- Clamps the outer rings of two preloaded bearings in the housing of a ball screw, and takes the screw's thrust toward the motor, up to 1.0 kN.
- Datum: the housing's end face and the screw axis.
- Housing: 30 mm square, corners R3.5, four M3 threads 8 deep on a 23 square.
- Bearings: 26 outside, standing 2.2 proud of the housing, up to 0.5 less with a narrow pair. Only the ring outside 20.6 may be touched.
- A lock nut, 19.6 over its corners, turns on the axis from 2.2 to 8.2 out.
- A 20 mm coupling turns from 8.7 out.
- Indoors, light dust. Yearly need: 1,000.

The cap must press on the ring and never on the housing. A recess 1.2 mm deep fits over the bearing, so a nominal pair leaves a 1 mm gap, and one 0.5 mm narrower still leaves half of that. The recess is 26.1 mm across and centres the cap on the ring itself.

The 22 mm bore leaves a 2 mm ledge on the ring, outside the shield, and clears the lock nut's corners by 1.2 mm.

Four M3 × 12 screws at 0.5 N m clamp with 4 × 0.5 / (0.2 × 0.003) = 3.3 kN, three times the thrust. At 5 mm thick, the cap leaves 3.8 mm behind the recess and lets each screw reach 6 mm into its thread. The screw heads lie outside the coupling's circle.

It is milled from 6061-T6 and black anodised. Recess, clamping face and holes come from one set-up, so that the ring is pressed squarely.

CAD program (FreeCAD, mm):

```python
"""Bearing cap. z = 0 is its face toward the housing, 1 mm out from the housing's end face with a nominal pair; z runs outward along the screw axis."""

import FreeCAD as App
import Part
from FreeCAD import Vector

CLEARANCE = {2: 2.2, 2.5: 2.7, 3: 3.4, 4: 4.5, 5: 5.5}
EDGE = 0.3  # broken edges
SUPPORT_T = 10
DRIVE_BEARING_D, DRIVE_BEARING_T = 26, 8  # one H7 seat in the housing takes both bearings
LIP_D = 22  # bore of the housing's lip, on which the first bearing stands; the cap has the same bore
LIP_T = 1.5
BOSS_W, BOSS_R, BOSS_L = 30, 3.5, 5.3  # the square boss on the housing's motor side; the cap has its outline
CAP_T, CAP_GAP, CAP_PILOT_D = 5, 1, DRIVE_BEARING_D + 0.1  # the cap centres on the outer ring and stays off the boss, even on the narrowest pair
CAP_HOLES = [(i * (BOSS_W / 2 - BOSS_R), k * (BOSS_W / 2 - BOSS_R)) for i in (-1, 1) for k in (-1, 1)]
BOSS_END, PAIR_END = SUPPORT_T + BOSS_L, LIP_T + 2 * DRIVE_BEARING_T
CAP_PILOT = PAIR_END - BOSS_END - CAP_GAP

cap = Part.makeBox(BOSS_W, BOSS_W, CAP_T, Vector(-BOSS_W / 2, -BOSS_W / 2, 0))
cap = cap.makeFillet(BOSS_R, [e for e in cap.Edges if e.BoundBox.ZLength > CAP_T / 2])
cap = cap.makeChamfer(EDGE, [e for e in cap.Edges if e.CenterOfMass.z > CAP_T - 0.01])

cap = cap.cut(Part.makeCylinder(LIP_D / 2, CAP_T))

# flat-bottomed seat with a chamfered mouth
cap = cap.cut(Part.makeCylinder(CAP_PILOT_D / 2, CAP_PILOT))
cap = cap.cut(Part.makeCone(CAP_PILOT_D / 2 + EDGE, CAP_PILOT_D / 2, EDGE))

for x, y in CAP_HOLES:
    cap = cap.cut(Part.makeCylinder(CLEARANCE[3] / 2, CAP_T, Vector(x, y, 0)))

result = cap.removeSplitter()
Part.show(result)
```
